- Job: the buckle of a wrist strap on a sensing glove. The wearer tightens it with one hand.
- Strap: woven tape, 38 mm wide and 2 mm thick. One end is sewn for good round one side of the buckle. The free end goes round the opposite side and folds back on itself. Each fold reaches 4 mm from the middle of the side it goes round.
- Seat: the palm side of a wrist 63 x 42 mm with 19 mm corner radii, partly round the corner toward the thumb. Keep it under 25 mm along the strap.
- Load: the strap's closure slips at about 80 N in the folded tail, so up to 160 N pulls the two sides apart, spread over the tape's width.
- Sweat and bare skin; no sharp ends.
- 20 a year.

A rectangle of round wire gives the tape two smooth bars, and bending needs no tool of its own at 20 a year. The wire is 2.5 mm 304 stainless, for the sweat.

Inside, the loop is 39 mm long, which leaves the tape 0.5 mm to each short side. The bars are straight for only 34 mm, so the outer 2 mm of the tape at each edge ride up to 1 mm up the bends; soft tape gives that much. The bars are 16.2 mm apart between centres. With 4 mm taken by each fold, 8 mm stays open for threading the tail. Overall it takes 18.7 mm along the strap.

As a closed frame under 160 N, its short sides see the most: about 460 N·mm and 80 N of pull. Over 1.53 mm³ and 4.9 mm² that is about 315 MPa. Where they run into the corners, the tight bend raises the bending stress on its inside by a third, which makes about 415 MPa in all. Soft 304 would yield at about 210 MPa, so the wire is hard-drawn, with 600 MPa proof.

The corners have a 3.75 mm centre-line radius, 1.5 times the wire. The ends butt with a 0.2 mm gap in the middle of the sewn-in bar, hidden from skin. The gap carries no bending: left open, it would put 900 N·mm on the short sides and about 800 MPa on the inside of the corners, over the wire's 600 MPa. So a sleeve is crimped over it: 304 tube, 3.6 mm outside, 2.6 mm in the bore and 16 mm long. The bar's 440 N·mm there put about 130 MPa on it. The sleeve is a piece of its own, and its designer is asked for that size. The loop is drawn to suit: each end is straight for 16.9 mm, so with the ends sprung apart the sleeve slides wholly onto one and back over the other. The sewn fold is 4 mm wide inside, which clears it.

CAD program (OpenSCAD, mm):

```openscad
// Strap loop.

$fn = 96;
eps = 0.01;

WRIST_W = 63;
WRIST_T = 42;
WRIST_R = 19;
STRETCH = 0.1;          // the strap sinks this far into the wrist
STRAP_W = 38;
STRAP_T = 2;
// the loop's two bars: on the wrist's front, and round its corner on the thumb side
FREE_BAR_X = 14;
SEWN_BAR_ANGLE = 45;
LOOP_WIRE = 2.5;
LOOP_R = 3.75;
LOOP_PLAY = 0.5;
LOOP_BUTT = 0.2;

STRAP_FOLD = 1.5 * STRAP_T;
WRIST_CORNER = [WRIST_W / 2 - WRIST_R, WRIST_T / 2 - WRIST_R];

// Centres of the wire loop's two bars, about the wrist's middle.
bar_r = WRIST_R + STRAP_T / 2 + STRAP_FOLD;
free_bar = [FREE_BAR_X, STRETCH - WRIST_CORNER[1] - bar_r];
sewn_bar = [WRIST_CORNER[0] + bar_r * sin(SEWN_BAR_ANGLE),
            -WRIST_CORNER[1] - bar_r * cos(SEWN_BAR_ANGLE)];

// Between the wire's centre lines: across the bars, and along them.
loop_size = [norm(sewn_bar - free_bar), STRAP_W + LOOP_WIRE + 2 * LOOP_PLAY];


module wire(length) {
    cylinder(d = LOOP_WIRE, h = length + 2 * eps, center = true);
}

module bend() {
    rotate_extrude(angle = 90)
        translate([LOOP_R, 0])
            circle(d = LOOP_WIRE);
}

// The wire's ends meet in the middle of the bar that is sewn in, where a separate sleeve is crimped over them.
module loop() {
    x = loop_size[0] / 2;
    y = loop_size[1] / 2;

    difference() {
        union() {
            for (side = [-1, 1]) {
                translate([side * x, 0, 0])
                    rotate([90, 0, 0])
                        wire(2 * (y - LOOP_R));
                translate([0, side * y, 0])
                    rotate([0, 90, 0])
                        wire(2 * (x - LOOP_R));
            }
            for (corner = [[1, 1, 0], [-1, 1, 90], [-1, -1, 180], [1, -1, 270]])
                translate([corner[0] * (x - LOOP_R), corner[1] * (y - LOOP_R), 0])
                    rotate(corner[2])
                        bend();
        }
        translate([x, 0, 0])
            cube([LOOP_WIRE + 2 * eps, LOOP_BUTT, LOOP_WIRE + 2 * eps], center = true);
    }
}

loop();
```
